At the end of each drone arm a housing carries the motor on top and its speed controller inside. Datum: where the rotor's axis crosses the arm's, x outward.

- Arm: 30 mm tube ending at x -72, with a 3.1 mm hole underneath at -82 that must set the angle. The joint has to come apart for repair.
- Motor: 74 mm foot at z 18.5, a 30 mm pilot 1 mm high, four M4 threads on 38 mm at 45°. Screws come from inside. Its lead, with a 20.6 × 8.4 mm plug, drops in at x -29. Its shaft ends in a 15 mm washer and a screw, which are fitted from inside, turn with the rotor and reach down to z 13.5.
- Controller: 50 × 34 × 14 mm, centred at x -9 on a lid that closes the housing at z -12. Plugs on it reach z 6.
- Lid screws, M3: (17.5, ±25), (-44, ±21.5)
- A lamp shines outward through a window 30 mm wide, from z -12 to 3.
- Load: 75 N up, 82 N down in hard landings, 3.6 N m about the rotor's axis
- 120 a year; drizzle

Motor seat, tube bore and lid face must be true to each other, and the part carries the whole rotor. It is milled from 6061 in a few settings.

Seen from above it is the motor's 74 mm circle drawn out to the arm. The walls are 2 mm and the ceiling under the motor is 3 mm. Four bosses inside take the lid's screws. A 10 × 23 mm slot in the ceiling lets the motor's plug through.

The collar is 37 mm outside and holds 43 mm of tube. At its mouth 82 N × 115 mm = 9.4 N m bends the joint. The collar is slit on one side only, and two M3 screws close it. A third M3 thread underneath takes the screw whose tip enters the tube's hole and sets the angle. With that one out and the other two loosened, the pod slides off.

A 20 mm hole leads the wires from the tube into the room. The top edge is rounded 3 mm.

The model, in CadQuery:

```python
"""Pod."""

from math import acos, atan2, cos, degrees, hypot, radians, sin, tan
import cadquery as cq

PITCH = {2.5: 0.45, 3: 0.5, 4: 0.7, 5: 0.8, 6: 1.0}
CLEAR = {2.5: 2.9, 3: 3.4, 4: 4.5, 5: 5.5, 6: 6.6}
M3_DEPTH = 7.5
LEAD_IN = 0.5
TUBE_PLAY = 0.15
TUBE_D = 30
POD_D, POD_HALF, POD_SPLIT_Z, POD_WALL, POD_CEILING, POD_EDGE = 74, 18.5, -12, 2, 3, 3
POD_NECK_X, POD_END_X, POD_SEAT_X, POD_WAY_D, POD_CORNER = -68, -115, -72, 20, 5.2
POD_LUG_Y, POD_LUG_HALF, POD_LUG_END_X, POD_PINCH = -28, 7, -89, [(-109, -23.5), (-96, -23.5)]
SLIT_W, SLIT_SAW_D, POD_SLIT_END = 1.5, 50, (-90, -38)
POD_KEY_X = -82
POD_SCREWS = [(17.5, -25), (17.5, 25), (-44, -21.5), (-44, 21.5)]
LAMP_W = 30
LAMP_TOP_Z = 3
PHASE_HOLE = (-29, 0)
PHASE_SLOT = (10, 23, 2.2)
PILOT_D, PILOT_H, LIP_D = 30, 1, 21
MOTOR_SCREWS = [(19 * cos(radians(a)), 19 * sin(radians(a))) for a in (45, 135, 225, 315)]  # 4 x M4 on 38


def tap_drill_depth(d, depth):
    return depth + 3 * PITCH[d]


def tap(d, depth):
    """A blind tapped hole, with the core hole and the drill's point beyond it."""
    core, deep = d - PITCH[d], tap_drill_depth(d, depth)
    tip = deep + core / 2 / tan(radians(59))
    return (
        cq.Workplane("XZ")
        .polyline([(0, 0), (d / 2, 0), (d / 2, depth), (core / 2, depth), (core / 2, deep), (0, tip)])
        .close()
        .revolve(360, (0, 0), (0, 1))
    )


def teardrop(inset=0, neck_x=POD_NECK_X):
    """The pod's plan: the motor's circle, drawn out to the collar."""
    r = POD_D / 2 - inset
    angle = atan2(POD_HALF, POD_NECK_X) - acos(POD_D / 2 / hypot(POD_NECK_X, POD_HALF))
    x, y, neck = r * cos(angle), r * sin(angle), (r - neck_x * cos(angle)) / sin(angle)
    return (
        cq.Workplane("XY", origin=(0, 0, POD_SPLIT_Z))
        .moveTo(x, y)
        .lineTo(neck_x, neck)
        .lineTo(neck_x, -neck)
        .lineTo(x, -y)
        .threePointArc((r, 0), (x, y))
        .close()
    )


def pod_room():
    height = POD_HALF - POD_CEILING - POD_SPLIT_Z
    room = teardrop(POD_WALL, POD_NECK_X + 4).extrude(height)
    for x, y in POD_SCREWS:  # a boss for each screw of the cover
        boss = (
            cq.Workplane("XY", origin=(0, 0, POD_SPLIT_Z))
            .center(6, 0)
            .slot2D(12 + 8, 8)
            .extrude(height)
            .rotate((0, 0, 0), (0, 0, 1), degrees(atan2(y, x if x > 0 else -0.42 * abs(y))))
            .translate((x, y, 0))
        )
        room = room.cut(boss)
    return (
        room.faces(">Z")
        .wires()
        .toPending()
        .offset2D(-POD_CORNER)
        .offset2D(POD_CORNER)
        .extrude(-height, combine=False)
    )


def collar_section():
    lug = cq.Workplane("XY").box(POD_NECK_X - POD_END_X, -POD_LUG_Y, 2 * POD_LUG_HALF, centered=(False, False, True))
    return (
        cq.Workplane("YZ", origin=(POD_END_X, 0, 0))
        .circle(POD_HALF)
        .extrude(POD_NECK_X - POD_END_X)
        .union(lug.translate((POD_END_X, POD_LUG_Y, 0)))
        .edges("|X")
        .filter(lambda e: POD_LUG_Y + 1 < e.Center().y < -1)
        .fillet(POD_CORNER)
    )


def collar_plan():
    corners = [(POD_END_X, POD_LUG_Y), (POD_LUG_END_X, POD_LUG_Y), (POD_LUG_END_X, -POD_HALF), (POD_NECK_X, -POD_HALF), (POD_NECK_X, POD_HALF + 1), (POD_END_X, POD_HALF + 1)]
    return (
        cq.Workplane("XY")
        .polyline(corners)
        .close()
        .extrude(POD_D, both=True)
        .edges(cq.selectors.NearestToPointSelector((POD_LUG_END_X, POD_LUG_Y, 0)))
        .fillet(3)
        .edges(cq.selectors.NearestToPointSelector((POD_LUG_END_X, -POD_HALF, 0)))
        .fillet(6.2)
    )


ceiling = POD_HALF - POD_CEILING
part = (
    teardrop()
    .extrude(POD_HALF - POD_SPLIT_Z)
    .faces(">Z")
    .edges("not <X")
    .fillet(POD_EDGE)
    .union(collar_section().intersect(collar_plan()))
    .cut(pod_room())
)
lamp = cq.Workplane("XY").box(POD_D * 3 / 4, LAMP_W, LAMP_TOP_Z - POD_SPLIT_Z, centered=(False, True, False))
part = part.cut(lamp.translate((POD_D / 4, 0, POD_SPLIT_Z)))
for x, y in POD_SCREWS:
    part = part.cut(tap(3, M3_DEPTH).translate((x, y, POD_SPLIT_Z)))

# The slit collar
tube_r = (TUBE_D + TUBE_PLAY) / 2
bore = (
    cq.Workplane("XY")
    .polyline([
        (POD_END_X, 0),
        (POD_END_X, tube_r + LEAD_IN),
        (POD_END_X + LEAD_IN, tube_r),
        (POD_SEAT_X, tube_r),
        (POD_SEAT_X, POD_WAY_D / 2),
        (POD_SEAT_X + 14, POD_WAY_D / 2),
        (POD_SEAT_X + 14, 0),
    ])
    .close()
    .revolve(360, (0, 0), (1, 0))
)
slit = (
    cq.Workplane("XY")
    .center(POD_SLIT_END[0] - 20, POD_SLIT_END[1])
    .slot2D(40 + SLIT_SAW_D, SLIT_SAW_D)
    .extrude(SLIT_W / 2, both=True)
)
part = (
    part.cut(bore)
    .cut(slit)
    .cut(cq.Workplane("XY").pushPoints(POD_PINCH).circle(CLEAR[3] / 2).extrude(POD_LUG_HALF))
    .cut(cq.Workplane("XY").pushPoints(POD_PINCH).circle(3 / 2).extrude(-POD_LUG_HALF))
    .cut(cq.Workplane("XY").center(POD_KEY_X, 0).circle(3 / 2).extrude(-(POD_HALF + 1)))
)

# The motor's face
pilot_z = POD_HALF - PILOT_H - 0.1
pilot = (
    cq.Workplane("XZ")
    .polyline([
        (0, POD_HALF),
        (PILOT_D / 2 + LEAD_IN, POD_HALF),
        (PILOT_D / 2, POD_HALF - LEAD_IN),
        (PILOT_D / 2, pilot_z),
        (LIP_D / 2, pilot_z),
        (LIP_D / 2, ceiling),
        (0, ceiling),
    ])
    .close()
    .revolve(360, (0, 0), (0, 1))
)
motor_screws = (
    cq.Workplane("XY", origin=(0, 0, POD_HALF))
    .pushPoints(MOTOR_SCREWS)
    .circle(CLEAR[4] / 2)
    .extrude(-POD_CEILING)
)
phase_slot = (
    cq.Workplane("XY", origin=(*PHASE_HOLE, ceiling))
    .rect(PHASE_SLOT[0], PHASE_SLOT[1])
    .extrude(POD_CEILING)
    .edges("|Z")
    .fillet(PHASE_SLOT[2])
)

result = part.cut(pilot).cut(motor_screws).cut(phase_slot)
```
